Each pole of a 16 A tap-off plug picks up its current with one of these, pushed over a bare conductor in live trunking.
- The conductor is 2.8 mm thick. Measured from the contact's back face, its middle lies 19.5 mm deep in three positions and 18.0 in the fourth; the plug can travel 0.5 mm further on.
- It sits in an insulating pocket 7.6 x 7.8 mm at the mouth, narrowing to 6.7 mm wide. The pocket ends 23.7 mm from the back face in the tightest position. The rim round it is 11.7 mm long and bears the contact. A retainer, screwed on over the back with 0.2 mm of play, takes the push of plugging.
- A plastic bridge crosses the pocket between the jaws. It is 1.8 mm thick at 13.7 mm from the back face and 2.1 mm thick at 16.7, where it ends; in the fourth position it lies 1.5 mm nearer the back face.
- A 2.5 mm² wire is welded to the back before fitting.
- About 7 N on each side of the conductor, kept over years of plugging.
- One shape for all positions; 80,000 a year.

The contact must be spring and conductor at once, so it is phosphor bronze strip, 0.8 mm thick, silvered. A progressive die forms both jaws from one flat strip, 7 mm wide, with inside bends of 1.6 mm, twice the thickness.

The jaws lean together and end in a straight land 4.9 mm long, from about 15.8 to 20.7 mm deep. Both conductor depths and the overtravel fall on it, so one shape serves all four poles. The free gap there is about 1.3 to 1.7 mm, and the conductor opens each jaw by about 0.7 mm. I estimate 7 N from that, still to be measured. The pocket's bridge already holds each jaw 0.15 to 0.25 mm open and keeps the pair centred; the conductor lifts them off it, and so gets their whole force. Flared tips lead the conductor in.

Current is no burden: two jaws of 7 x 0.8 mm carry 16 / 11.2 = 1.4 A/mm². Two narrow tabs, 11 mm over both, rest on the pocket's rim. They carry no current, as the wire is welded on the jaws' own back.

CAD program (build123d, mm):

```python
"""Busbar contact."""

from build123d import *

CONTACT_T, CONTACT_W, CONTACT_TABS = 0.8, 7, (2.4, 11)  # the wire is welded on the jaws' own back; the tabs only seat the contact
CONTACT_JAW = [(1.2, 98.5, 1.6), (13, -6.5, 1.6), (4.9, -30, 1.6), (1.4, 0, 0)]  # a land that closes 0.7 a side under the conductor: 7 N
UP = (Align.CENTER, Align.CENTER, Align.MIN)


def bent_strip(steps, thickness, width):
    """A strip that starts along x on z = 0 and bends up."""
    with BuildPart() as p:
        with BuildSketch(Plane.XZ):
            with BuildLine():
                point, heading = Vector(0, thickness / 2), 0
                for flat, angle, radius in steps:
                    line = PolarLine(point, flat, heading)
                    if angle:
                        point, heading = JernArc(line @ 1, line % 1, radius + thickness / 2, angle) @ 1, heading + angle
            trace(line_width=thickness)
        extrude(amount=width / 2, both=True)
    return p.part


with BuildPart() as p:
    add(bent_strip(CONTACT_JAW, CONTACT_T, CONTACT_W))
    mirror(about=Plane.YZ)
    Box(*CONTACT_TABS, CONTACT_T, align=UP)

result = p.part
```
